- One of four identical flat members of a 1 t beam clamp. Two make a hooked jaw that swings on a pivot below an I-beam and hooks over its bottom flange.
- Datum: pivot axis, x outboard, z up, jaw in its middle position.
- Pivot pin, 17.7 mm, at (0, 0). Nut journal, 20.2 mm, turning at (75.5, 69.5). Two 19.05 mm spacers, held by M8 bolts, at (88, 136) and (136, 114).
- The flange, up to 22 mm thick, bears on the hook at z = 126 and its edge reaches x = 106.
- Proof load per plate: 3.07 kN up at the hook, 6.4 kN outward at the nut, balanced at the pivot.
- Swung 20 degrees outward, it must stay within 194 mm of the pivot horizontally, where a handle sweeps.
- Damp workshops. 16,000 a year.

At 16,000 a year a flat part with four holes belongs in a blanking die. I use S355 in the 4.76 mm stock thickness, then tumble off the burrs and paint it. The smallest hole is 8.4 mm, well over the thickness, so the punches last.

Pin holes are 18 and 20.5 mm, 0.3 over their pins. The heel is a 22 mm radius about the pivot, leaving 13 mm of metal round that hole. From there the arm widens toward the nut.

The throat is 27 mm high, which gives a 22 mm flange up to 220 wide room to enter, and ends in an R8 corner at x = 106. Behind it the plate runs to x = 155. With 3.07 kN at the nose, that 49 mm section sees about 85 MPa nominal. The nose is R10 about the front spacer, so the plate touches the flange and the spacer does not.

The top back corner is cut off by 12 × 19 mm. Left square, it would reach the handle when the jaw is open.

The part in FreeCAD (millimetres):

```python
"""Side plate, lying flat with the pivot at the origin: the brief's z runs along Y here, and the thickness along Z."""

from math import cos, radians, sin, tan
import FreeCAD as App
import Part
from FreeCAD import Vector

PLATE_T = 4.76  # the stock plate nearest to 5
HEEL_R, BELLY_R, SHOULDER_R, CORNER_R = 22, 55, 44, 10
LOWER_ANGLE, UPPER_ANGLE, NOSE_ANGLE, THROAT_ANGLE = 33, 53, 53, 60
BACK_X, TOP_Z, SHELF_Z = 155, 158, 99
CHAMFER_X, CHAMFER_Z = 12, 19
TIP_X, TIP_Z, NOSE_R = 88, 136, 10
THROAT_X, THROAT_R, SHELF_R = 106, 8, 5  # for I-beam flanges 75 to 235 wide: 22 thick up to 220, 20 at 229, 19 at 235
REAR_X, REAR_Z = 136, 114
NUT_X, NUT_Z = 75.5, 69.5
JOURNAL_HOLE = 20.5
PIVOT_HOLE, BOLT_HOLE = 18, 8.4
HOOK_Z = TIP_Z - NOSE_R
STAYS = [(TIP_X, TIP_Z), (REAR_X, REAR_Z)]
PLATE_HOLES = [(0, 0, PIVOT_HOLE), (NUT_X, NUT_Z, JOURNAL_HOLE), *[(x, z, BOLT_HOLE) for x, z in STAYS]]


def plate_corners():
    """The hook's outline as corners (x, z, radius), from the heel up the back and down the front."""
    lower, upper, nose, throat = map(radians, (LOWER_ANGLE, UPPER_ANGLE, NOSE_ANGLE, THROAT_ANGLE))
    heel, middle = HEEL_R / sin((upper - lower) / 2), (upper + lower) / 2
    nose_x = TIP_X - NOSE_R / tan(nose / 2)
    throat_x = THROAT_X - THROAT_R + THROAT_R / tan(throat / 2)
    return [
        (-heel * cos(middle), -heel * sin(middle), HEEL_R),
        (BACK_X, BACK_X * tan(lower) - HEEL_R / cos(lower), BELLY_R),
        (BACK_X, TOP_Z - CHAMFER_Z, CORNER_R),
        (BACK_X - CHAMFER_X, TOP_Z, CORNER_R),
        (nose_x + (TOP_Z - HOOK_Z) / tan(nose), TOP_Z, CORNER_R),
        (nose_x, HOOK_Z, NOSE_R),
        (throat_x, HOOK_Z, THROAT_R),
        (throat_x - (HOOK_Z - SHELF_Z) / tan(throat), SHELF_Z, SHELF_R),
        (SHELF_Z / tan(upper) - HEEL_R / sin(upper), SHELF_Z, SHOULDER_R),
    ]


corners = plate_corners()
points = [Vector(x, z, 0) for x, z, _ in corners]
plate = Part.Face(Part.makePolygon(points + points[:1])).extrude(Vector(0, 0, PLATE_T))
for x, z, r in corners:
    middle = Vector(x, z, PLATE_T / 2)
    edge = min(plate.Edges, key=lambda e: e.CenterOfMass.distanceToPoint(middle))
    plate = plate.makeFillet(r, [edge])
for x, z, d in PLATE_HOLES:
    plate = plate.cut(Part.makeCylinder(d / 2, PLATE_T, Vector(x, z, 0)))

result = plate
Part.show(result)
```
